Quadcopter arms here are sandwiches with a 4.5 mm filling, and this is the face sheet, two to an arm and 160 a year. Along the arm from the aircraft's centre, two M3 screws hold the root at 47 mm, 5 mm either side of the middle; a 1.5 mm upright rib enters the middle from the root end as far as 55 mm and supports the arm out to 63 mm. A motor with a 24.5 mm foot sits at 170 mm on two M3 screws 8 mm either side of the middle, and a 6 mm clip projects below its centre. A controller 14 mm wide is taped beneath from 68 to 130 mm, and a 2.5 mm cable tie must pass through the arm 180 mm out and 9 mm to one side, left on some arms and right on others. In a fall, 55 N acts upwards at 177 mm.

Bending is greatest where the rib's support ends, at 63 mm: 55 x 114 = 6,270 N mm. The skins' mid-planes are 5 mm apart, so each carries 1,254 N. At 16.6 mm wide and 0.5 mm thick, that is 151 MPa. Aluminium 7075-T6 yields at about 500 MPa, which leaves room for knocks.

The arm tapers outwards as the moment falls, but stays wider than the 14 mm controller. It then flares into a rounded pad that supports the motor's foot and holds a 3.5 mm tie hole on each side. With both holes present and a symmetrical outline, the same skin fits left and right arms, and turned over it is the lower face.

A 1.75 mm slit admits the rib, and a 7 mm hole clears the clip. The sheet is laser-cut. It is too thin to tumble, so a router chamfers the outer rim by 0.2 mm before anodising. The bonded face keeps its full width.

The part in FreeCAD (millimetres):

```python
"""Arm skin. The rim of its outer face is broken; the bonded face ends flush with the core."""

import math

import FreeCAD as App
import Part
from FreeCAD import Vector

MOTOR_R = 170
SKIN_T = 0.5
SKIN_CHAMFER = 0.2
ARM_ROOT, ARM_TIP = 36, 188.5
ARM_SIDE = [(ARM_ROOT, 7, 2), (41, 9.5, 8), (53, 9.5, 20), (62, 8.3, 30), (149, 7, 30), (172, 19, 12), (183.5, 16.5, 7)]  # r, s, corner radius
ARM_TIP_ROUND = 30
ROOT_SCREWS = [(47, 5), (47, -5)]
MOTOR_SCREW_S = 8  # M3 at 16 mm, the usual pattern of 22 mm stators
MOTOR_SCREWS = [(MOTOR_R, MOTOR_SCREW_S), (MOTOR_R, -MOTOR_SCREW_S)]
CLIP_RELIEF_D = 7
TIE_HOLE_R, TIE_HOLE_S, TIE_HOLE_D = 180, 9, 3.5
TIE_HOLES = [(TIE_HOLE_R, TIE_HOLE_S), (TIE_HOLE_R, -TIE_HOLE_S)]
SLIT_W = 1.75
ARM_SLIT_END = 55.5
M3_CLEAR = 3.4


def outline(corners):
    """A polygon of (x, y, corner radius)."""
    points = [Vector(x, y, 0) for x, y, radius in corners]
    arcs = []
    for i, (x, y, radius) in enumerate(corners):
        p = points[i]
        u = (points[i - 1] - p).normalize()
        v = (points[(i + 1) % len(points)] - p).normalize()
        half = u.getAngle(v) / 2
        reach = radius / math.tan(half)
        middle = p + (u + v).normalize() * (radius / math.sin(half) - radius)
        arcs.append((p + u * reach, middle, p + v * reach))
    edges = []
    for i, (start, middle, end) in enumerate(arcs):
        edges.append(Part.LineSegment(arcs[i - 1][2], start).toShape())
        edges.append(Part.Arc(start, middle, end).toShape())
    return Part.Face(Part.Wire(edges))


def arm_outline():
    return outline([(r, -s, c) for r, s, c in ARM_SIDE] + [(ARM_TIP, 0, ARM_TIP_ROUND)] + ARM_SIDE[::-1])


def arm_slit():
    """The slit, open at the arm's root and round at its end."""
    w = SLIT_W / 2
    x0, x1 = ARM_ROOT - 1, ARM_SLIT_END - w
    a, b, c, d = Vector(x0, -w, 0), Vector(x1, -w, 0), Vector(x1, w, 0), Vector(x0, w, 0)
    return Part.Face(Part.Wire([
        Part.LineSegment(a, b).toShape(),
        Part.Arc(b, Vector(ARM_SLIT_END, 0, 0), c).toShape(),
        Part.LineSegment(c, d).toShape(),
        Part.LineSegment(d, a).toShape(),
    ]))


skin = arm_outline().extrude(Vector(0, 0, SKIN_T))
skin = skin.cut(arm_slit().extrude(Vector(0, 0, SKIN_T)))
for places, d in ((ROOT_SCREWS, M3_CLEAR), (MOTOR_SCREWS, M3_CLEAR), ([(MOTOR_R, 0)], CLIP_RELIEF_D), (TIE_HOLES, TIE_HOLE_D)):
    for x, y in places:
        skin = skin.cut(Part.makeCylinder(d / 2, SKIN_T + 2, Vector(x, y, -1)))

top = max(skin.Faces, key=lambda f: f.CenterOfMass.z)
skin = skin.makeChamfer(SKIN_CHAMFER, top.OuterWire.Edges)

result = skin
Part.show(result)
```
